A tracked mower's side wall is a 4 mm steel plate. An arch is cut into it from the front, and the plate's upright edge behind that arch needs stiffening against bending outward.

- Heights from the floor: the arch runs from 195 to 272.
- Below it, the track frame's 4 mm upstand lies on the wall's outer face and ends at 195.
- The rubber track runs past with its inner edge 15 mm outside the wall.
- Load: side force from the track on a 40° cross slope, about 230 N at the ground for this corner, shared with the rest of the wall.
- Grass and mud pass constantly.
- One each side, 1,000 a year.

A rib on edge gives the most stiffness for its weight, and the outer face is free above the track frame. The rib is 6 mm S235, laser-cut and welded upright.

It starts at 196, 1 mm above the track frame's upstand, and ends at 294, so it runs 22 mm past the top of the arch into sound plate. It stands out 11 mm at the foot, which leaves 4 mm to the track, and narrows to 7 at the top.

The gain is large. A 30 mm wide strip of the 4 mm wall has a second moment of 30 × 4³ / 12 = 160 mm⁴. With the 11 mm rib on it, it has about 3,200. The outer top corner is rounded.

The model, in CadQuery:

```python
"""Side gusset. It stiffens the side plate behind the arch; its back is y = 0."""

import cadquery as cq

TONGUE_TOP = 195
PIVOT_Z = 294
CRANK_T = 6

gusset = (
    cq.Workplane("YZ")
    .workplane(offset=-CRANK_T / 2)
    .polyline([(0, TONGUE_TOP + 1), (11, TONGUE_TOP + 1), (7, PIVOT_Z), (0, PIVOT_Z)])
    .close()
    .extrude(CRANK_T)
    .edges(cq.selectors.NearestToPointSelector((0, 7, PIVOT_Z)))
    .fillet(4)
)

result = gusset
```
